Under a robotic mower, the cutting disc slides on this piece to set its height, and is driven through it. Datum: the motor shaft's shoulder; distances downwards, mm.

- Shaft: Ø8, tip at 12, M4 hole in its end. A flat 3.5 from the axis, closed at both ends, is centred at 8.
- A fixed collar, bore Ø17.4, ends at 3.
- The disc's Ø20 sleeve must slide without rocking. At its lowest it covers 29.5 to 75.5.
- A sprung cross pin in the sleeve locks at 20.5, 33 and 45.5. Its Ø5 stem passes right through. Its cone, 10° to its axis, starts 7.2 from the shaft's axis and grows to Ø9.5 at 10. Pushed in 4, it must travel freely between positions.
- 2,900 rpm, 0.12 N m, either way. A stone pushes 170 N at 75.5.
- Wet grass. 100,000 a year.

Sliding without rocking needs a straight, accurate guide, while the slots and conical seats suit a mould. So I die-cast the piece in A380 aluminium and then turn the guide to 19.95 mm, 0.05 mm under the sleeve. Guide and shaft bore are cut in one chucking, so they run true.

The tube ends at 53.5 and keeps 23 mm of overlap at the lowest setting. A 5.2 mm slot runs through both walls for the pin's stem, with three cone seats on one side. At the upper seat the stone's moment is 170 × 55 = 9.4 N m, about 30 MPa in the slotted section.

The ceiling lies 0.5 mm beyond the shaft's tip. A screw and washer in the shaft's end therefore clamp the carrier against the shoulder. A tapped cross hole takes a set screw onto the flat, for drive either way.

The neck narrows to 15 mm inside the fixed collar. The 18 mm boss under it covers the gap.

The model, in CadQuery:

```python
"""Disc carrier. An end screw clamps it against the shaft's shoulder and a set screw on the flat drives it; the disc slides on its turned tube.

z runs up from the lawn, and the shaft's shoulder lies at z = 98.5.
"""

import math
import cadquery as cq

CUT_HEIGHT = 32.5
CUT_STEP = 12.5
CUTTER_SHAFT_D = 8
CARRIER_Z = (45, 86, 94, 98.5)  # its foot, the tube's ceiling, the top of the boss, the shaft's shoulder
GUIDE_D, GUIDE_PLAY, CARRIER_BORE, CARRIER_BOSS_D, CARRIER_NECK_D = 20, 0.05, (14.8, 13.2), 18, 15
SET_SCREW_Z = 90.5
LATCH_Z = 33
LATCH_D = 9.5
STEM_D = 5
LATCH_CONE = (7.2, 10, 10)

LATCH_SEATS = [CUT_HEIGHT + LATCH_Z + k * CUT_STEP for k in (-1, 0, 1)]


def carrier_form(guide_d):
    """The carrier before its holes are drilled: a tube with a slot through both walls, and a cone seat for each cutting height."""
    (foot, ceiling, boss, top), (start, end, angle) = CARRIER_Z, LATCH_CONE
    form = (
        cq.Workplane("XZ")
        .polyline([
            (0, ceiling),
            (CARRIER_BORE[1] / 2, ceiling),
            (CARRIER_BORE[0] / 2, foot),
            (guide_d / 2, foot),
            (guide_d / 2, ceiling - 1 - (guide_d - GUIDE_D) / 2),
            (CARRIER_BOSS_D / 2, ceiling),
            (CARRIER_BOSS_D / 2, boss - 0.5),
            (CARRIER_NECK_D / 2, boss),
            (CARRIER_NECK_D / 2, top),
            (0, top),
        ])
        .close()
        .revolve(360, (0, 0), (0, 1))
        .edges("%CIRCLE")
        .edges(cq.selectors.RadiusNthSelector(0))
        .fillet(0.5)
    )
    stem_w = STEM_D + 0.2
    slot = (
        cq.Workplane("XZ", origin=(0, -4, LATCH_SEATS[1]))
        .slot2D(2 * CUT_STEP + stem_w, stem_w, 90)
        .extrude(8, taper=-2)
    )
    seats = (
        cq.Workplane("XZ", origin=(0, end + 2, 0))
        .pushPoints([(0, z) for z in LATCH_SEATS])
        .circle(LATCH_D / 2 + 2 * math.tan(math.radians(angle)))
        .extrude(end + 2 - (start - 3), taper=angle)
    )
    return form.cut(slot).cut(slot.mirror("XZ")).cut(seats)


set_screw = cq.Workplane("YZ", origin=(0, 0, SET_SCREW_Z)).circle(4 / 2).extrude(CARRIER_BOSS_D)

carrier = (
    carrier_form(GUIDE_D - GUIDE_PLAY)
    .faces("<Z")
    .edges(cq.selectors.RadiusNthSelector(-1))
    .chamfer(0.8)
    .faces(">Z")
    .workplane(origin=(0, 0, CARRIER_Z[3]))
    .hole(CUTTER_SHAFT_D)
    .cut(set_screw)
)

result = carrier
```
